The rear of our belt sander's motor has live tags at 24 V, 4.5 A, and the machine needs somewhere for its switch and socket. Design the part that does both; 3,000 a year.

Datum: the motor's rear end face.
- Forward of it: a 48 mm can, bare for 43 mm or more, with two cooling slots, top and bottom, 15 mm wide, from 16.5 to 23.5 mm.
- Behind it: a boss 17.5 mm across and 4.5 mm long, and two tags 7 mm long, 17.7 mm from the axis on a diagonal.
- Snap-in rocker: 19 x 13 mm cut-out, 21 x 15 mm rim, tags reaching 17 mm in from the outer face.
- Barrel socket: M8 body with a nut, tags reaching 13 mm in.

Keep the switch's tags at least 5 mm from the motor. The motor's own fan needs air through the slots. A finger presses the rocker with 3 N, and the plug is pulled out by hand. Dusty air.

An insulating shell that clips on without screws suits moulded ABS, and the number pays for a small mould. The wall is 1.2 mm throughout, with 0.6° of draft.

The cup is 50.9 mm across and 54 mm long. It slides 27 mm over the can, from 0.25 mm clear at the rim to a light touch at the can's end. Four ribs stop it against the end face. Two barbs, standing 0.35 mm inside the can's surface, drop into the cooling slots. They are low enough to strip off the mould's core. Whether they hold against a tugged plug is to be tested.

The other 27 mm leaves the switch's tags 10 mm from the end face and 5.5 mm from the boss. The end tapers to 42 mm and carries the rocker's opening above the socket's 8.2 mm hole.

For air, a 15 x 4 mm vent split by a 2 mm bar lies over each cooling slot, made by side slides, and four 10 x 2.5 mm slots open the end.

The model, in FreeCAD:

```python
"""Cover. The origin is the middle of its rim, z runs back toward the closed end and y is up; the motor's rear end face lies at z = CAN_END."""

from math import radians, sin, tan

import FreeCAD as App
import Part
from FreeCAD import Vector

SHEET = 2
CAN_D = 48
CAN_L = 70
COOLING_W = 7
COVER_D, BARREL_L, COVER_AT, WALL, DRAFT, COVER_R = 50.9, 44, 45, 1.2, 0.6, 3
COVER_L, COVER_END_D = 54, 42  # the tapered end keeps the live tags 5 clear of the motor
VENT_AT, VENT_L, VENT_W, VENT_BAR = 5.5, 15, 4, 2  # over the motor's cooling slots
BARB_ARC, BARB_L, BARB_BITE, BARB_BACK = 34, 2.8, 0.35, 0.3  # its back slopes, to strip off the core
RIBS, RIB_T, RIB_H = 4, 0.9, 3
CAN_END = SHEET + CAN_L - COVER_AT  # from the cover's rim
COOLING_FROM = VENT_AT - VENT_W / 2
SWITCH_AT, SWITCH_HOLE = 8, (19.2, 12.9, 0.3)  # snap-in rocker, 19 x 13 cut-out
JACK_AT, JACK_HOLE = -10, 8.2  # 5.5 x 2.1 barrel socket, M8 body
INLETS, INLET_L, INLET_W = [(i * x, 0) for i in (-1, 1) for x in (13, 17)], 10, 2.5

ORIGIN, X_AXIS, Z_AXIS = Vector(0, 0, 0), Vector(1, 0, 0), Vector(0, 0, 1)


def slot(length, width, depth):
    """A round-ended bar, long in x, from z = 0 up to depth."""
    x, r = (length - width) / 2, width / 2
    edges = [
        Part.LineSegment(Vector(-x, -r, 0), Vector(x, -r, 0)).toShape(),
        Part.Arc(Vector(x, -r, 0), Vector(x + r, 0, 0), Vector(x, r, 0)).toShape(),
        Part.LineSegment(Vector(x, r, 0), Vector(-x, r, 0)).toShape(),
        Part.Arc(Vector(-x, r, 0), Vector(-x - r, 0, 0), Vector(-x, -r, 0)).toShape(),
    ]
    return Part.Face(Part.Wire(edges)).extrude(Vector(0, 0, depth))


def corner_arc(before, corner, after, radius):
    """The start, middle and end of the arc that rounds a corner."""
    u, v = (before - corner).normalize(), (after - corner).normalize()
    half = u.getAngle(v) / 2
    inward = (u + v).normalize()
    reach = radius / tan(half)
    middle = corner + inward * (radius / sin(half) - radius)
    return corner + u * reach, middle, corner + v * reach


def vent_slots():
    bar = Part.makeBox(
        VENT_BAR, 3 * COVER_D, 2 * VENT_W,
        Vector(-VENT_BAR / 2, -1.5 * COVER_D, VENT_AT - VENT_W),
    )
    slots = (
        slot(VENT_L, VENT_W, 2 * COVER_D)
        .rotated(ORIGIN, X_AXIS, 90)
        .translated(Vector(0, COVER_D, VENT_AT))
        .cut(bar)
    )
    edges = [
        e for e in slots.Edges
        if e.BoundBox.YLength > COVER_D and abs(e.CenterOfMass.x) < VENT_BAR
    ]
    return slots.makeFillet(WALL / 2, edges)


def cover_body():
    """The cover's outside."""
    foot, rim = Vector(0, 0, 0), Vector(COVER_D / 2, 0, 0)
    shoulder = Vector(COVER_D / 2 - BARREL_L * tan(radians(DRAFT)), 0, BARREL_L)
    end, top = Vector(COVER_END_D / 2, 0, COVER_L), Vector(0, 0, COVER_L)
    a = corner_arc(rim, shoulder, end, COVER_R)
    b = corner_arc(shoulder, end, top, COVER_R)
    section = Part.Wire([
        Part.LineSegment(foot, rim).toShape(),
        Part.LineSegment(rim, a[0]).toShape(),
        Part.Arc(*a).toShape(),
        Part.LineSegment(a[2], b[0]).toShape(),
        Part.Arc(*b).toShape(),
        Part.LineSegment(b[2], top).toShape(),
        Part.LineSegment(top, foot).toShape(),
    ])
    return Part.Face(section).revolve(ORIGIN, Z_AXIS, 360)


def cover_room():
    """The hollow, round the ribs and the barbs."""
    wall, tip, catch = COVER_D / 2 - WALL, CAN_D / 2 - BARB_BITE, COOLING_FROM + COOLING_W
    body = cover_body()
    mouth = min(body.Faces, key=lambda f: f.CenterOfMass.z)
    room = body.cut(body.makeThickness([mouth], -WALL, 1e-4))

    rib_l = COVER_L - CAN_END
    spread = 2 * rib_l * tan(radians(DRAFT))
    sections = []
    for z, grow in (CAN_END, 0), (COVER_L, spread):
        x, y = RIB_H + grow / 2, (RIB_T + grow) / 2
        sections.append(Part.makePolygon([
            Vector(wall - x, -y, z),
            Vector(wall + x, -y, z),
            Vector(wall + x, y, z),
            Vector(wall - x, y, z),
            Vector(wall - x, -y, z),
        ]))
    rib = Part.makeLoft(sections, True, True)
    for i in range(RIBS):
        room = room.cut(rib.rotated(ORIGIN, Z_AXIS, i * 360 / RIBS))

    profile = Part.makePolygon([
        Vector(wall, 0, catch - BARB_L),
        Vector(wall, 0, catch),
        Vector(tip, 0, catch - BARB_BACK),
        Vector(wall, 0, catch - BARB_L),
    ])
    barb = Part.Face(profile).revolve(ORIGIN, Z_AXIS, BARB_ARC)
    for side in 90, 270:
        room = room.cut(barb.rotated(ORIGIN, Z_AXIS, side - BARB_ARC / 2))
    return room


switch_w, switch_h, switch_r = SWITCH_HOLE
switch = Part.makeBox(
    switch_w, switch_h, WALL,
    Vector(-switch_w / 2, SWITCH_AT - switch_h / 2, COVER_L - WALL),
)
switch = switch.makeFillet(
    switch_r, [e for e in switch.Edges if e.BoundBox.ZLength > WALL / 2]
)
jack = Part.makeCylinder(JACK_HOLE / 2, WALL, Vector(0, JACK_AT, COVER_L - WALL))
inlet = slot(INLET_L, INLET_W, WALL).rotated(ORIGIN, Z_AXIS, 90)
inlets = [inlet.translated(Vector(x, y, COVER_L - WALL)) for x, y in INLETS]

result = cover_body().cut(cover_room()).cut(vent_slots())
for hole in [switch, jack] + inlets:
    result = result.cut(hole)
result = result.removeSplitter()
Part.show(result)
```
